- Job: hold the two plain bushes of a vertical steering pivot in the deck plate of a towed cart.
- The deck is aluminium, 19.05 mm thick, with a reamed 25 mm hole. Datum: its underside.
- Bushes: 18 mm outside, 16 mm bore, 16 mm of body under a 1 mm flange of 24 mm diameter. One enters from each end.
- The steering linkage turns 35.25 mm above the datum and needs 0.2 mm of play over the upper bush's flange.
- A washer under the pivot pin pushes up on the lower bush's flange and so carries the deck.
- Worst load: 930 N upward, 68 mm beside the pivot, which is 63 N m of tilt.
- 300 a year, outdoors.

Two bush bodies need 32 mm of bore, and the deck is only 19 mm thick. So the sleeve stands proud of the deck, which also carries the upper bush to the linkage's height. It is 37 mm long overall.

The bushes' middles then lie 21 mm apart, and 63 N m loads each with about 3 kN, or 12 MPa on 16 × 16 mm.

The deck's weight comes down on the pin's washer, so the sleeve has a 34 mm flange, 3 mm thick, under the plate. The upward load passes through that flange. The 63 N m of tilt goes into the deck through the wall of the hole, at up to 6 × 63,000 / (25 × 19²) = 42 MPa, which is little for 6061. So the press fit has to keep the sleeve from rocking as well as from turning. The body is 25.04 mm in a 25 mm hole.

Turned 6061 suits the aluminium deck. The wall is 3.5 mm, and the bore runs straight through at one diameter, so it is bored in one pass, to 17.8 mm, which leaves 0.2 mm for a reamer. Pressing the sleeve in closes that bore by about 0.025 mm where the deck grips it, more than the 0.018 mm that an H7 seat may vary. So it is reamed to 18 mm once the sleeve is in the deck, before the bushes go in.

The model, in FreeCAD:

```python
"""Pivot sleeve. Its z counts up from the flange's lower face, 3 mm below the deck's underside; the heights of deck and sleeve below count from the ground."""

import FreeCAD as App
import Part
from FreeCAD import Vector

BUSH_OD = 18
DECK_TOP, DECK_T = 85, 19.05
DECK_LOW = DECK_TOP - DECK_T
SLEEVE_D, SLEEVE_FLANGE, SLEEVE_LOW, SLEEVE_TOP = 25, 34, DECK_LOW - 3, 100


def contour(start, *lands, edge=0.5, inside=False):
    """Radius and z along a turned face. A land is a diameter, its end, and the chamfers at its two ends if they aren't edge."""
    points, way = [], -1 if inside else 1
    for k, (d, end, *edges) in enumerate(lands):
        low, high = edges or (edge, edge)
        low *= k == 0 or way * (d - lands[k - 1][0]) > 2 * low
        high *= k == len(lands) - 1 or way * (d - lands[k + 1][0]) > 2 * high
        points += [(d / 2 - way * low, start), (d / 2, start + low)] if low else [(d / 2, start)]
        points += [(d / 2, end - high), (d / 2 - way * high, end)] if high else [(d / 2, end)]
        start = end
    return points


def half_section(outside, inside):
    """The face that a turned piece is revolved from."""
    points = [Vector(r, 0, z) for r, z in outside + inside[::-1]]
    return Part.Face(Part.makePolygon(points + points[:1]))


SLEEVE = contour(0, (SLEEVE_FLANGE, DECK_LOW - SLEEVE_LOW), (SLEEVE_D + 0.04, SLEEVE_TOP - SLEEVE_LOW))
SLEEVE_BORE = contour(0, (BUSH_OD, SLEEVE_TOP - SLEEVE_LOW), inside=True)  # as reamed in the deck; bored to 17.8 before


def make_pivot_sleeve():
    return half_section(SLEEVE, SLEEVE_BORE).revolve(Vector(0, 0, 0), Vector(0, 0, 1), 360)


result = make_pivot_sleeve()
Part.show(result)
```
